Two forks hang from a shaft and lean back against this cross member, which joins the lower ends of the fork frame. Datum: centre plane, at the forks' back faces, x forward, mm.

The forks are 100 wide at y ±250. Each has an M12 thread in its back, 297.5 below the shaft's axis, and pushes rearward with 13.5 kN at rated load. The frame's side plates have inner faces at y ±400 and take two M10 screws each, at x = −12.5, 35 above and below that same height.

Behind, a fixed plastic pad, 122 wide and 110 high, takes the thrust with its face at x = −25.2. The frame slides 50 to either side across it. Two fixed hooks reach over the member's top edge, and need that edge 62.5 above the M12 height and clear between the forks. Sixty a year.

The worst case comes with the frame shifted. One fork is then 300 mm from the pad's middle and the other 200 mm, so the reaction sits 50 mm off centre. The far fork bends the bar with 13.5 kN × 250 mm = 3.4 kN m.

The space between forks and pad is 25.2 mm, and a 0.2 mm running gap leaves 25 mm for the bar. At 125 mm high that section gives 13,000 mm³ and about 260 MPa. S355 of this thickness yields at 345 MPa, too close for a part that also takes knocks. So I use quenched and tempered 42CrMo4 flat bar, which yields at around 650 MPa.

It is sawn to 800 mm from 30 mm stock, and both broad faces are milled flat to 25 mm, +0/−0.1. Left as rolled, a 25 mm bar may be 1 mm too thick, and would jam in the 0.2 mm running gap. Each end has two M10 holes, 26 mm deep, for the side plates. Two 13.5 mm holes at ±250 mm pass the fork bolts from behind; the bar carries almost no bending there. The faces stay plain, so the pad slides on an unbroken surface.

The part in CadQuery (millimetres):

```python
"""Lower bar. The origin is its centre: 12.5 behind the forks' back faces, at the height of their M12 threads."""

import cadquery as cq

SIDES = (-1, 1)
HEAVY_T = 25
CLEAR = {3: 3.4, 5: 5.5, 6: 6.6, 8: 9, 10: 11, 12: 13.5, 16: 17.5, 20: 22}  # ISO 273 medium
FORK_Y = 250
FRAME_SIDE_Y = 400
LOWER_BAR_H = 125
FRAME_SCREWS = [(0, s * 35) for s in SIDES]


result = (
    cq.Workplane("XY")
    .box(HEAVY_T, 2 * FRAME_SIDE_Y, LOWER_BAR_H)
    .faces(">Y").workplane(origin=(0, 0, 0))
    .pushPoints(FRAME_SCREWS)
    .hole(10, 26)
    .faces("<Y").workplane(origin=(0, 0, 0))
    .pushPoints(FRAME_SCREWS)
    .hole(10, 26)
    .faces(">X").workplane(origin=(0, 0, 0))
    .pushPoints([(s * FORK_Y, 0) for s in SIDES])
    .hole(CLEAR[12])
)
```
